- An M10 bolt clamps a stack of transformer sheets between a steel rail below and a steel bracket above. This part keeps the bolt from touching the sheets and the bracket; the bolt is earthed only at its nut, under the rail.
- From the rail's top face upward: 80 mm of sheets with a 14 mm hole, then 3 mm of bracket with a 13.5 mm hole, then an insulating washer under the bolt's head.
- The rail's own hole is 11 mm, and the part stands on its rim.
- The bolt is tightened to 10 N·m, and that force must go through the sheets.
- The core gives 0.93 V per turn, the most that can drive a current round a stray loop.
- It is varnished and baked in place, and then lives near hot coils whose alarm is set at about 120 °C.
- Two per transformer, 3,000 a year.

This is an insulating tube that must never carry the bolt's force. It is 82.5 mm long in a space of 83 mm. The bolt pulls with about 10 N·m / (0.2 × 0.010 m) = 5 kN; a tube longer than the space would take that force and leave the sheets loose.

The outside is 13 mm, which passes the bracket's 13.5 mm hole and still rests on the rim of the rail's 11 mm hole. The bore is 10.6 mm, an easy fit on the bolt. That leaves a 1.2 mm wall. With less than 1 V to hold off, the wall is set by the room and by handling, not by voltage.

Filament-wound glass-fibre tube stands the baking and the heat of the core. It is sawn to length from stock, because a laser would char the resin at the ends.

CAD program (build123d, mm):

```python
"""Front sleeve."""

from build123d import *

STANDING = (Align.CENTER, Align.CENTER, Align.MIN)
PACKET, PACKETS = 5, 16
STACK = PACKET * PACKETS
SHEET = 3
SLEEVE_GAP = 0.5  # the bolt clamps the stack and not the sleeve
REAR_SLEEVE = (13, 10.6, STACK - SLEEVE_GAP)
FRONT_SLEEVE = (*REAR_SLEEVE[:2], REAR_SLEEVE[2] + SHEET)


def make_ring(outside, bore, height):
    with BuildPart() as ring:
        Cylinder(outside / 2, height, align=STANDING)
        Hole(bore / 2)
    return ring.part


result = make_ring(*FRONT_SLEEVE)
```
